Air enters a finger's drive through a rigid root block, and has to cross a gap to the first clip on the finger. Both are fixed to one stiff sole. This part bridges the gap.

Datum: the middle of the first clip, on the sole's underside; y points to the fingertip. The air axis is at z = 13 mm.

- Block face at y = -23.75. Behind it, an 8 mm nipple runs back 6.5 mm to a flange; a 9.1 mm bore in the block's 1.6 mm front wall clamps this part's rear end on it.
- The clip is 7.5 mm long, with an 8.9 mm bore that grips a 9 mm collar.
- The next chamber's socket has a 7.6 mm bore and runs from y = -2.75 to 3.75. The joint is airtight.
- The sole rises to z = 3.4 between block and clip.
- Air from -60 to +80 kPa, 100 kPa in a fault.
- Seats have 0.1 mm of play, which must not strain the joints.
- 60,000 a year.

The ends need a soft, airtight rubber, and the play needs some give along the axis. A folded tube in high-tear silicone of 80 Shore A offers both.

Four folds fill the 20 mm gap, 9 mm at the roots and 18 mm over the crests, which clears the sole by 0.6 mm. The wall is 0.7 mm. Behind, a 6.5 mm cuff goes over the nipple, where the bore in the block's wall leaves 0.55 mm and squeezes it there by a fifth. In front, a 7.4 mm neck enters the next socket by 6 mm, with a cone to lead it in and 0.2 mm for adhesive.

It is pressed over a core. The 16.6 mm core leaves through the 7.6 mm cuff, a stretch of 118 %, hence the high-tear grade. At 100 kPa the thrust is 129 mm² x 0.1 = 12.9 N. The folds may bow above an estimated 55 kPa; to be tested.

CAD program (build123d, mm):

```python
"""Long root bellows."""

import math
from build123d import *

CREST_D = 18
ROOT_D, SKIN, FOLD_R = 9, 0.7, 0.6  # the bellows at its roots and collars; its wall, and the wall's mean radius round each crest and root
AXIS_H = 13  # the bellows' axis over the sole's underside
LONG_ROOT = (20, 4)
PLAY, CEMENT = 0.1, 0.2  # of a piece on its seat, and of a bonded joint
CLIP_L = 7.5
CUFF_L, CUFF_BORE = 6.5, ROOT_D - 2 * SKIN  # the cuff behind each group of folds
NECK_D, NECK_L, NECK_LEAD = CUFF_BORE - CEMENT, 6, 1.2  # the neck that is bonded into the next cuff, and its cone
KNOB_D, KNOB_L, KNOB_R = 12, 5, 2.4  # a closed end, which this part doesn't have
END_WALL, END_LEAD = 1.5, 0.8  # the wall of that closed end, and its bore's chamfer; not used here either


def root_stations(root):
    """The places of the roots and crests along the axis of the folds, seen from the first clip."""
    length, folds = root
    return [Pos(0, -CLIP_L / 2 - length * (1 - k / (2 * folds)), AXIS_H) for k in range(2 * folds + 1)]


def corrugated(stations, side, rear, front):
    """A round at each root and crest, with a flank to the next, on the outer (1) or inner (-1) side of the wall.

    rear, front: the (radius, y) corners of its two ends, from the folds outward."""
    root, crest = (ROOT_D - SKIN) / 2 + FOLD_R, (CREST_D - SKIN) / 2 - FOLD_R
    run, rise = (stations[1].position - stations[0].position).length, crest - root
    lean = math.atan2(rise, run) + math.asin(2 * FOLD_R / math.hypot(run, rise))
    faces, rims = [], []
    for k, place in enumerate(stations):
        centre, radius = (crest, FOLD_R + side * SKIN / 2) if k % 2 else (root, side * SKIN / 2 - FOLD_R)
        start, end = -lean * (k > 0), lean * (k < len(stations) - 1)
        arc = [(centre + radius * math.cos(a), abs(radius) * math.sin(a)) for a in (start, (start + end) / 2, end)]
        lines = [Edge.make_three_point_arc(*[(0, y, -r) for r, y in arc])]
        for corners, wanted in (([arc[0], *rear], k == 0), ([arc[2], *front], k == len(stations) - 1)):
            lines += [Edge.make_line((0, a[1], -a[0]), (0, b[1], -b[0])) for a, b in zip(corners, corners[1:]) if wanted]
        faces += [place * Face.revolve(line, 360, Axis.Y) for line in lines]
        rims += [place * Edge.make_circle(r, Plane((0, y, 0), (0, 0, -1), (0, 1, 0))) for r, y in arc[::2]]
    faces += [Face.make_surface_from_curves(a, b) for a, b in zip(rims[1::2], rims[2::2])]
    return Solid(Shell(faces)).fix()


def bellows_form(stations, side, closed=False):
    """All within the outer (1) or inner (-1) side of a length's wall."""
    wall = SKIN * (side < 0)
    collar, neck, shoulder = ROOT_D / 2 - wall, NECK_D / 2 - wall, CLIP_L - CUFF_L
    cuff, end = [(collar, -CUFF_L), (0, -CUFF_L)], shoulder + NECK_L
    if not closed:
        return corrugated(stations, side, cuff, [(collar, 0.3 - wall / 3), (neck, shoulder - wall / 3), (neck, end - NECK_LEAD), (neck - NECK_LEAD / 4, end), (0, end)])
    if side < 0:
        bore, floor = ROOT_D / 2 - END_WALL, CLIP_L + PLAY + KNOB_L - END_WALL
        return corrugated(stations, side, cuff, [(collar, 0.3 - wall / 3), (bore, shoulder - wall / 3), (bore, floor - END_LEAD), (bore - END_LEAD, floor), (0, floor)])
    with BuildPart() as knob:
        Cylinder(KNOB_D / 2, KNOB_L, rotation=(90, 0, 0))
        fillet(knob.edges().filter_by(GeomType.CIRCLE), KNOB_R)
    with BuildPart() as form:
        add(corrugated(stations, side, cuff, [(collar, CLIP_L + KNOB_L / 2), (0, CLIP_L + KNOB_L / 2)]))
        add(stations[-1] * Pos(0, CLIP_L + PLAY + KNOB_L / 2) * knob.part)
    return form.part


stations = root_stations(LONG_ROOT)
closed = False

with BuildPart() as part:
    add(bellows_form(stations, 1, closed))
    add(bellows_form(stations, -1, closed), mode=Mode.SUBTRACT)

result = part.part
```
